Job: stop a shelf carrier from tipping when its load stands off centre. The lever is fixed to the carrier's trunnion and holds a roller that runs in a fixed track.

Take the trunnion's axis as datum. The roller's centre lies 80 mm to one side and 138.6 mm below it. The trunnion ends in a 14 mm square with an M8 thread in its end; two of the square's faces are parallel to the line from the axis to the roller. A tube of 25 mm outside diameter, which leads the trunnion in, is welded round the square on the lever's inboard face. The roller's stud has a 10 mm spigot to be welded in.

The roller pushes with up to 700 N, in either direction, and its middle lies 18.5 mm outboard of the lever. Along the axis, there are 29 mm between the chain's pin heads and the track's edge. We build 3,200 of these a year for dusty indoor stores.

The distance from trunnion to roller is √(80² + 138.6²) = 160 mm, so the worst moment is 700 × 0.16 = 112 N m. A tapered flat lever puts the metal where that moment is: 36 mm across at the trunnion and 22 mm at the roller.

It is laser cut from 8 mm S235. Through the square, the section modulus is 1,625 mm³, which gives 69 MPa in bending. The roller's middle is 18.5 + 4 = 22.5 mm outboard of the plate's, so its push also twists the lever with 700 × 0.0225 = 15.8 N m. In the two 11 mm strips beside the square that is about 50 MPa of shear, and √(69² + 3 × 50²) = 111 MPa together: about half of the 235 MPa at which S235 yields. The plate uses 8 of the 29 mm available along the axis.

The square is broached to 14.04 mm, because any slack there becomes tilt of the carrier. The 36 mm end leaves a 5.5 mm ledge round the 25 mm tube for its weld. The other hole is 10.2 mm, a slip fit for the stud's spigot before welding. Zinc plating follows welding, with the fit masked.

CAD program (OpenSCAD, mm):

```openscad
// Lever. Keeps a carrier level. One end's lever points forward and the other's back, so one of them always bears on its track.
//
// Drawn along +x from the trunnion's axis, with its inboard face on z = 0; in place it slopes down to the roller, 60 degrees below the horizontal.

$fn = 96;

trunnion_square = 14;
lever_square = trunnion_square + 0.04;
lever_t = 8;
lever_l = 160;
lever_ends = [36, 22];
stud_spigot = 10;
eps = 0.01;

// A bar that tapers from one round end to the other.
module eyed(length, first, second) {
    lean = asin((first - second) / 2 / length);
    side = [sin(lean), cos(lean)];
    a = side * first / 2;
    b = [length, 0] + side * second / 2;
    hull() {
        polygon([a, [a.x, -a.y], [b.x, -b.y], b]);
        circle(d = first);
        translate([length, 0]) circle(d = second);
    }
}

difference() {
    linear_extrude(lever_t) eyed(lever_l, lever_ends[0], lever_ends[1]);
    translate([-lever_square / 2, -lever_square / 2, -eps])
        cube([lever_square, lever_square, lever_t + 2 * eps]);
    translate([lever_l, 0, -eps])
        cylinder(r = stud_spigot / 2 + 0.1, h = lever_t + 2 * eps);
}
```
